- The spring sets the tension of a carrier belt in a plate stacker by swinging the idler's arm. The arm is then clamped, so the spring works only during fitting and service.
- Wanted: about 8 N in each of the belt's two strands, so about 16 N at the idler.
- Datum: the arm's pivot, with x pointing back along the belt and y across it.
- It sits round a 9 mm boss on the pivot, in a gap of 7 mm between the deck above and the arm below.
- Idler post: 10 mm diameter, at x = 0, y = -24 mm, through the whole gap. It must be pushed forward, towards -x.
- Fixed pin: 3 mm diameter, at x = 14, y = 8.3 mm, reaching 3 mm down from the deck.
- Spilled liquid and ethanol vapour may reach it.
- Quantity: 400 a year.

The push has to come from inside a 7 mm gap, so I use a torsion spring round the pivot. It is coiled from 1.6 mm stainless 301 wire, which needs no plating.

- The coil has a mean diameter of 12 mm, so its bore clears the boss by 0.7 mm all round. With 2.33 turns at 1.8 mm pitch it is 5.8 mm high.
- The lower leg is 23 mm long and meets the post 20.9 mm along. The upper leg, 16 mm long, lies close under the deck, where the pin reaches it.
- It is wound left-handed. With the legs on these sides, the load then closes the coil.

The shape is the fitted one, wound up by 36 degrees. The legs bend too, over 20.9 and 14 mm, and count as 34.9 / (3π x 12) = 0.31 turns more. The rate is 190,000 x 1.6⁴ / (64 x 12 x 2.64) = 614 Nmm per radian, so 36 degrees gives 386 Nmm. Over 24 mm that is 16 N, or 8.0 N a strand, to be checked on the first belts. The wire sees 32 x 386 / (π x 1.6³) = 960 MPa, and about a tenth more inside the coil.

The model, in FreeCAD:

```python
"""Tension spring, in its fitted shape.

The coil's axis is the pivot's, and z points up to the deck from the middle of
the wire's lower end, 1.4 mm above the arm. Turn the spring by 180 + COIL_LEAN
degrees about z to bring its legs to the post and the pin. BELT_Y and TENSION_Y
count from the machine's middle, not from the pivot.
"""

import math

import FreeCAD as App
import Part
from FreeCAD import Vector

BELT_Y = -20
TENSION_Y = 4
POST_D = 10
COIL_R, COIL_WIRE, COIL_PITCH, COIL_LEGS = 6, 1.6, 1.8, (23, 16)
COIL_LEAN = math.degrees(math.asin((COIL_R + (POST_D + COIL_WIRE) / 2) / (TENSION_Y - BELT_Y)))
COIL_TURNS = 2.25 + COIL_LEAN / 360

coil = Part.makeHelix(COIL_PITCH, COIL_PITCH * COIL_TURNS, COIL_R, 0, True)
start = Vector(COIL_R, 0, 0)
tangent = Vector(0, -2 * math.pi * COIL_R, COIL_PITCH)
profile = Part.Wire(Part.Circle(start, tangent, COIL_WIRE / 2).toShape())
spring = Part.Wire(coil.Edges).makePipeShell([profile], True, True)

ends = [f for f in spring.Faces if isinstance(f.Surface, Part.Plane)]
ends.sort(key=lambda f: f.CenterOfMass.z)
legs = []
for end, leg in zip(ends, COIL_LEGS):
    normal = end.normalAt(0, 0)
    direction = Vector(normal.x, normal.y, 0).normalize()
    legs.append(end.extrude(direction * leg))

result = spring.multiFuse(legs).removeSplitter()
Part.show(result)
```
